- Covers the raw front edge of a wardrobe's plywood top, so that the top reads as solid beech.
- The board's edge is 844 long and 18 high, square and flat.
- The board's two ends get 3 mm strips, made to suit this part; the finished top is 850 wide.
- It may stand out from the board by up to 5 mm.
- It sits about 1.7 m above the floor, where adults brush past it. It carries no load beyond knocks.
- No end grain should show at the front corners.
- Quantity: 4,000 a year, fitted in the factory.

Only real wood gives a face that matches the veneer and survives knocks, so this is a beech strip, 3 thick and 18 high, glued to the plywood. At 3 mm it equals the end strips, which lets the corners meet in a plain 45° mitre that hides the end grain. The outer face is therefore sawn the full 850 long and the glue face 844, the length of the board's edge.

Both long outer edges get a 1 mm bevel, so that no sharp arris meets a hand along the front. The upright corners at the two mitres get the same bevel: left square, each would be a sharp arris 16 mm high, at head height. They are sanded across the joint once the end strips are glued on, and their varnish is touched up; the program draws the strip as it is then, with 848 left of its outer face. Half of each corner's bevel falls on the end strip, whose designer is asked to draw the same 1 mm. The sanding bares slanting grain 0.7 mm wide on each strip, but no square end grain. The long bevels leave 2 mm of full-height strip against the plywood. One moulded section is run in long lengths, mitre-sawn and varnished, with the glue face left bare.

CAD program (CadQuery, mm):

```python
"""Front lipping."""

import cadquery as cq

WIDTH = 850
TOP_T = 18  # beech-faced plywood
LIP_T, LIP_BEVEL = 3, 1  # beech lippings on its front and ends, mitred at the corners
length = WIDTH
both_mitred = True

far_end = length - LIP_T if both_mitred else length

strip = (
    cq.Workplane("XY", origin=(0, 0, -TOP_T / 2))
    .polyline([(0, 0), (length, 0), (far_end, LIP_T), (LIP_T, LIP_T)])
    .close()
    .extrude(TOP_T)
    .edges("|X and <Y")
    .chamfer(LIP_BEVEL)
)

# Upright corners at the mitres: the same bevel, sanded once the end strips are glued on
for x, way in [(0, 1), (length, -1)] if both_mitred else [(0, 1)]:
    corner = (
        cq.Workplane("XY", origin=(x, 0, -TOP_T / 2))
        .polyline([(0, 0), (way * LIP_BEVEL, 0), (0, LIP_BEVEL)])
        .close()
        .extrude(TOP_T)
    )
    strip = strip.cut(corner)

result = strip
```
